The flag tells a slotted photo sensor that the carriage of a linear axis is home. It mounts on the flat side of the carriage's hood, which is flush with the body's side below; two M3 screws sit there 40 apart, 67 above the body's underside. The body's top edge is at 60.5. The sensor stands on the body's side, 6.4 long; its slot is 5 wide, centred 6.7 out from the hood's face, and open from a height of 48 down to 39. When the flag's middle is level with the sensor, the carriage can still run 0.5 mm to its buffer; the working stroke starts 6 mm the other way, and the signal has to hold between. Nothing may stand out more than 15 mm. Dusty air, 300 mm/s, 600 a year.

The flag has to step out from the hood and drop into a slot, so it is a strip with two opposite bends. I laser cut it from 1 mm stainless 304, which needs no coating that could chip in the slot.

The step lies at 61, just above the body's edge, and moves the blade out so that its middle is 7.0 from the hood's face. In the 5 mm slot that leaves 2.3 mm inside and 1.7 outside.

The blade is 12.5 long. It reaches 6.25 mm to each side of its middle, so the beam stays blocked from the start of the stroke right to the buffer, and the controller always knows which way home lies. It ends at 40.5, 1.5 above the slot's floor. Above the sensor the skirt is 50 wide, which keeps the blade from shaking.

CAD program (build123d, mm):

```python
"""Sensor flag. y = 0 lies on the hood's face."""

from build123d import *

HOOD_SCREW_X, HOOD_SCREW_Z = 20, 67
SHEET_RELIEF = 1
FLAG_T, FLAG_R, FLAG_OFFSET = 1, 1, 6.5
FLAG_L, FLAG_STEP_L, FLAG_BLADE_L = 60, 50, 12.5
FLAG_TOP, FLAG_STEP_Z, FLAG_SKIRT_Z, FLAG_BLADE_Z = 71, 61, 51, 40.5
FLAG_RELIEF_Z = FLAG_STEP_Z + FLAG_T + FLAG_R + 0.5  # bend reliefs
CLEAR = {3: 3.4, 4: 4.5, 5: 5.5, 6: 6.6}
UP, DOWN = (Align.CENTER, Align.CENTER, Align.MIN), (Align.CENTER, Align.CENTER, Align.MAX)


def facing_y(y, way):
    """A face at y that looks along way; its own x and y are along the body and up."""
    return Plane((0, y, 0), x_dir=(-way, 0, 0), z_dir=(0, way, 0))


def holes(face, places, d, depth):
    with Locations(face), Locations(*places):
        Cylinder(d / 2, depth, align=DOWN, mode=Mode.SUBTRACT)


def slab(length, width, z0, z1, at=(0, 0), mode=Mode.ADD):
    with Locations((*at, z0)):
        Box(length, width, z1 - z0, align=UP, mode=mode)


def bent_section(plane, middle, t, r):
    """The section of a sheet of thickness t, bent with inside radius r along its middle line."""
    with BuildSketch(plane) as section:
        with BuildLine(mode=Mode.PRIVATE) as line:
            FilletPolyline(*middle, radius=r + t / 2)
        with BuildLine():
            for edge in line.edges():
                for side in (-t / 2, t / 2):
                    a, b, c = (edge @ u + (edge % u).cross(Vector(0, 0, side)) for u in (0, 0.5, 1))
                    Line(a, c) if edge.geom_type == GeomType.LINE else ThreePointArc(a, b, c)
            for end, before in ((middle[0], middle[1]), (middle[-1], middle[-2])):
                across = (Vector(end) - Vector(before)).normalized().cross(Vector(0, 0, t / 2))
                Line(Vector(end) - across, Vector(end) + across)
        make_face()
    return section.sketch


back, blade, step = -FLAG_T / 2, -FLAG_T / 2 - FLAG_OFFSET, FLAG_STEP_Z + FLAG_T / 2
middle = [(back, FLAG_TOP), (back, step), (blade, step), (blade, FLAG_SKIRT_Z)]
ear = (FLAG_L - FLAG_STEP_L) / 2 - SHEET_RELIEF
with BuildPart() as flag:
    extrude(bent_section(Plane.YZ, middle, FLAG_T, FLAG_R), FLAG_STEP_L / 2, both=True)
    slab(FLAG_L, FLAG_T, FLAG_RELIEF_Z, FLAG_TOP, (0, back))
    for s in (-1, 1):
        slab(ear, FLAG_T, FLAG_STEP_Z, FLAG_RELIEF_Z, (s * (FLAG_L - ear) / 2, back))
    slab(FLAG_BLADE_L, FLAG_T, FLAG_BLADE_Z, FLAG_SKIRT_Z, (0, blade))
    holes(facing_y(-FLAG_T, -1), [(-HOOD_SCREW_X, HOOD_SCREW_Z), (HOOD_SCREW_X, HOOD_SCREW_Z)], CLEAR[3], FLAG_T)

result = flag.part
```
